We need a thin layer between the steel body and the end cap of a miniature ball carriage. It forms the inner side of the balls' U-turns. Widths are from the mid-plane, heights from the bed.

Balls of 1.588 mm leave the body at ±4.75 and return at ±7.75, all 4.2 up. They turn on a 1.5 mm radius inside the cap, whose recess is a 1.8 mm wide channel. Open grease channels in the cap's face need closing.

The cap covers 19.4 mm in width and heights from 2.2 to 9.6. Its two 1.97 mm pins, at ±8 and 7 up, stand 2 mm out and must still enter the body by 1 mm. M1.6 screws pass at ±5, 8.2 up, clamping with about 60 N each. The rail, 9 x 6.5, must not be touched.

Balls press with about 0.01 N. Greasy, 0 to 70 °C. Yearly need: 100,000.

The forces are tiny, but balls slide past all day, so low friction matters more than strength. Acetal suits this and the grease, and injection moulding forms the guides with the plate.

The pins allow at most 1 mm of thickness. I use an even 0.8 mm, which leaves 1.2 mm of pin in the body. A flat face toward the cap closes its grease channels.

Two half-round guides of 0.9 mm radius stand on that face. Each is hollowed to the same 1.8 mm channel as the cap, so a ball has about 0.1 mm of room on its inner side. They stand along the mould's opening direction and need no slides.

The ball passages are 1.8 mm, with 0.1 mm lead-ins on the body side so that a small step does not catch a ball. Holes are 2 mm for the pins and 1.8 mm for the screws. The rail opening clears by 0.2 mm.

The model, in OpenSCAD:

```openscad
// Return plate. The guides stand on z = 0, the side of the cap.

$fn = 96;

RAIL_W = 9;
RAIL_H = 6.5;
RAIL_EDGE = 0.3;
BALL_X = 4.75;
BALL_Y = 4.2;
TURN_R = 1.5;  // U-turn
BORE_D = 1.8;  // return bore
TURN_X = BALL_X + TURN_R;
BORE_X = BALL_X + 2 * TURN_R;
ENTRY = 0.1;  // lead-in where the balls enter
PLATE_T = 0.8;
CAP_W = 19.4;
CAP_TOP = 9.6;
CAP_BOTTOM = 2.2;
CAP_EDGE = 0.5;
CAP_GAP = 0.2;  // round the rail
GUIDE_R = 0.9;
GUIDE_W = 1.55;
PIN_X = 8;
PIN_Y = 7;
PIN_HOLE = 2;
PORT_Y = 8.2;
SCREW_X = 5;
SCREW_HOLE = 1.8;
SIDES = [1, -1];
eps = 0.01;

module pair(x, y) {
    for (side = SIDES) translate([side * x, y]) children();
}

module chamfered_rectangle(w, h, edge) {
    hull() {
        square([w - 2 * edge, h], center = true);
        square([w, h - 2 * edge], center = true);
    }
}

// The outline that plate and cap share.
module end_outline() {
    translate([0, (CAP_TOP + CAP_BOTTOM) / 2])
        chamfered_rectangle(CAP_W, CAP_TOP - CAP_BOTTOM, CAP_EDGE);
}

module rail_window(gap) {
    offset(delta = gap) chamfered_rectangle(RAIL_W, 2 * RAIL_H, RAIL_EDGE);
}

module plate_blank() {
    translate([0, 0, -PLATE_T]) linear_extrude(PLATE_T) difference() {
        end_outline();
        rail_window(CAP_GAP);
        pair(SCREW_X, PORT_Y) circle(d = SCREW_HOLE);
        pair(PIN_X, PIN_Y) circle(d = PIN_HOLE);
    }
}

// Half round, rooted in the plate
module guide() {
    rotate([90, 0, 0]) linear_extrude(GUIDE_W, center = true) intersection() {
        circle(GUIDE_R);
        translate([-GUIDE_R, -eps]) square([2 * GUIDE_R, GUIDE_R + 2 * eps]);
    }
}

module passage() {
    translate([0, 0, -PLATE_T - eps]) {
        cylinder(h = PLATE_T + 2 * eps, d = BORE_D);
        cylinder(h = ENTRY + 2 * eps,
                 r1 = BORE_D / 2 + ENTRY + eps, r2 = BORE_D / 2 - eps);
    }
}

module u_turn() {
    rotate([90, 0, 0]) rotate_extrude(angle = 180)
        translate([TURN_R, 0]) circle(d = BORE_D);
}

difference() {
    union() {
        plate_blank();
        pair(TURN_X, BALL_Y) guide();  // inner guides
    }
    for (x = [BALL_X, BORE_X])  // the balls' passages
        pair(x, BALL_Y) passage();
    pair(TURN_X, BALL_Y) u_turn();
}
```
